Between the cam and the cutter assembly of a hand plane goes a thin leaf, so that the turning cam does not drag the cutter out of its setting. It is riveted under the clamp's cap by a 3 mm rivet, 17.5 mm ahead of the cam's axis, in a channel 10.3 mm wide whose face is 3.1 mm above the cutter assembly. The cam's axis is 7.0 mm above that assembly; the cam's flat is 6.62 mm from the axis when shut and its hub 5.1 mm when open. The leaf passes on 400 N, rises with the cam as it opens, and must not swing round on its single rivet. 20,000 a year, opened several times a day in damp shops.

With the cam shut, 0.38 mm is left over the cutter assembly, and that is the strip's thickness. The 400 N goes straight through it as pressure, so the leaf bends only by the 1.5 mm between the cam's flat and its hub. Over about 15 mm from the rivet's edge that is 1.5 × 206,000 × 0.38 × 1.5 / 15² = 780 MPa, which calls for hard spring steel.

The leaf is 10 mm wide, and the channel's sides keep it from turning on its rivet. From the rivet's flat it slopes down at 17° to a second flat, which lies under the cam and ends 5.5 mm beyond its axis. This is its shape when pressed down. The bends have inside radii of 3 mm, about eight thicknesses, so that hard strip can be formed without cracking.

A progressive die pierces, cuts and bends it. The corners are rounded by 1 mm, and the finish is blackened.

CAD program (CadQuery, mm):

```python
"""Cap spring, drawn in its place in the plane.

x = 0 is at the cutting edge, and x runs back from it: the rivet is at 88, the cam's axis at 105.5.
z = 0 is the underside of the chipbreaker, the upper plate of the cutter assembly, whose top is at z = 1.9.
"""

from math import radians, tan
import cadquery as cq

CHIP_T = 1.9
ARCH_H = 2.5
CAP_UNDER = ARCH_H + CHIP_T
SPRING_T, SPRING_W, SPRING_X, SPRING_SLOPE, SPRING_R = 0.38, 10, (83.5, 92, 111), 17, 3
SPRING_SEAT = CAP_UNDER + 0.6
RIVET_X = 88
RIVET_D = 3


def spring_faces():
    """The under and upper lines of the leaf spring, as the shut cam holds it down on the chipbreaker.

    Corners are (x, z), or (x, z, radius) at the bends.
    """
    start, knee, end = SPRING_X
    high, low = SPRING_SEAT - SPRING_T, CHIP_T
    foot = knee + (high - low) / tan(radians(SPRING_SLOPE))
    miter = SPRING_T / 2 * tan(radians(SPRING_SLOPE / 2))
    inner, outer = SPRING_R, SPRING_R + SPRING_T
    under = [(start, high), (knee - miter, high, inner), (foot - miter, low, outer), (end, low)]
    upper = [
        (start, high + SPRING_T),
        (knee + miter, high + SPRING_T, outer),
        (foot + miter, low + SPRING_T, inner),
        (end, low + SPRING_T),
    ]
    return under, upper


under, upper = spring_faces()
spring = (
    cq.Workplane("XZ")
    .polyline([c[:2] for c in under + upper[::-1]])
    .close()
    .extrude(SPRING_W / 2, both=True)
)
for x, z, r in under[1:-1] + upper[1:-1]:
    spring = spring.edges(cq.selectors.NearestToPointSelector((x, 0, z))).fillet(r)

spring = spring.edges("|Z").fillet(1)
spring = spring.cut(
    cq.Workplane("XY", origin=(RIVET_X, 0, 0)).circle(RIVET_D / 2 + 0.05).extrude(2 * SPRING_SEAT)
)

result = spring
```
